The control console of a robot sits on soft foam on the hull's sloping rear rim. Something at each end must hold it down, yet come off quickly for service.

Datum: where the console's front face meets the rim, seen from the side. Coordinates are (backward, up) in mm.
- The rim falls backward at 18 degrees, and the hull's rear is at 167.
- Console profile: (0, 47), (32, 47), (199, −38), (177, −67).
- The console's end and the hull's wall lie in one plane.
- M6 nuts in the hull wall at (37, −27) and (142, −61).
- M6 nuts in the console's end at (71, 13) and (165, −34).
- The foam pushes up with about 290 N in all, half at each end, and the console's height must be set without measuring.
- Hands touch the edges. Rain and spray.
- 120 a year, both ends alike.

Because console and hull are flush, a flat plate can tie them together, and a flat plate can be turned over to serve either end. I cut it by laser from 2 mm 5052 sheet. About 145 N, through two M6 screws in the console and two in the hull, is nothing for it.

The outline follows the console's profile, so it closes the end neatly. At the bottom it reaches 26 mm below the rim and runs parallel to it. That covers the foam joint from the side and leaves metal below the two hull screws, which sit 15 mm under the rim.

The four holes are 6.6 mm and set the console's height, and so the foam's squeeze, to within the screws' clearance. The fitter presses the console down until the holes line up.

The corners are rounded to 4 mm, except the one at the heel. The cut edges are tumbled before powder coating, since hands meet them.

CAD program (FreeCAD, mm):

```python
"""Console cheek. x runs forward and y up, in the robot's own coordinates: the brief's datum lies at (-213, 401)."""

import math
import FreeCAD as App
import Part
from FreeCAD import Vector

REAR_X = -380
COVER_T = 2
GASKET_GAP = 2
REAR_SLOPE = 18
DECK_Z = 405
DECK_REAR_X = -213
CONSOLE_Z, CONSOLE_KNEE_X, CONSOLE_SLOPE, CONSOLE_RUN = 448, -245, 27, 187
CONSOLE_SCREWS, CHEEK_SCREWS, CHEEK_LAP = ((-250, 374), (-355, 340)), ((-284, 414), (-378, 367)), 26  # a cheek's screws in the hull and in the console
CLEAR = {3: 3.4, 4: 4.5, 5: 5.5, 6: 6.6, 8: 9, 10: 11, 12: 13}


def polar(radius, angle, centre=(0, 0)):
    return centre[0] + radius * math.cos(math.radians(angle)), centre[1] + radius * math.sin(math.radians(angle))


def outline(*corners):
    """A face through corners (x, y) or (x, y, size): a size rounds the corner."""
    spots, ends = [Vector(c[0], c[1], 0) for c in corners], []
    for k, corner in enumerate(corners):
        here, size = spots[k], corner[2] if len(corner) > 2 else 0
        back, on = (spots[k - 1] - here).normalize(), (spots[(k + 1) % len(spots)] - here).normalize()
        half = back.getAngle(on) / 2
        reach = size / math.tan(half)
        crown = here + (back + on).normalize() * (size / math.sin(half) - size)
        ends.append((here + back * reach, crown, here + on * reach))
    edges = []
    for (start, crown, end), following in zip(ends, ends[1:] + ends[:1]):
        if (end - start).Length > 1e-6:
            edges.append(Part.Arc(start, crown, end).toShape())
        if (following[0] - end).Length > 1e-6:
            edges.append(Part.LineSegment(end, following[0]).toShape())
    return Part.Face(Part.Wire(edges))


RIM_Z = DECK_Z - COVER_T - GASKET_GAP
RIM_LINE = [(DECK_REAR_X, RIM_Z),
            (REAR_X, RIM_Z - (DECK_REAR_X - REAR_X) * math.tan(math.radians(REAR_SLOPE)))]
CONSOLE_TIP = polar(CONSOLE_RUN, 180 + CONSOLE_SLOPE, (CONSOLE_KNEE_X, CONSOLE_Z))
CONSOLE_HEEL = (REAR_X - 10, 334)
CONSOLE_TOP = [(DECK_REAR_X, CONSOLE_Z), (CONSOLE_KNEE_X, CONSOLE_Z), CONSOLE_TIP]


def console_section(*foot):
    return outline(*[(*corner, 2 * COVER_T) for corner in CONSOLE_TOP], *foot)


section = console_section(CONSOLE_HEEL, *[(x, z - CHEEK_LAP, 4) for x, z in reversed(RIM_LINE)])
cheek = section.extrude(Vector(0, 0, COVER_T))
for x, y in CONSOLE_SCREWS + CHEEK_SCREWS:
    cheek = cheek.cut(Part.makeCylinder(CLEAR[6] / 2, COVER_T, Vector(x, y, 0)))

result = cheek
Part.show(result)
```
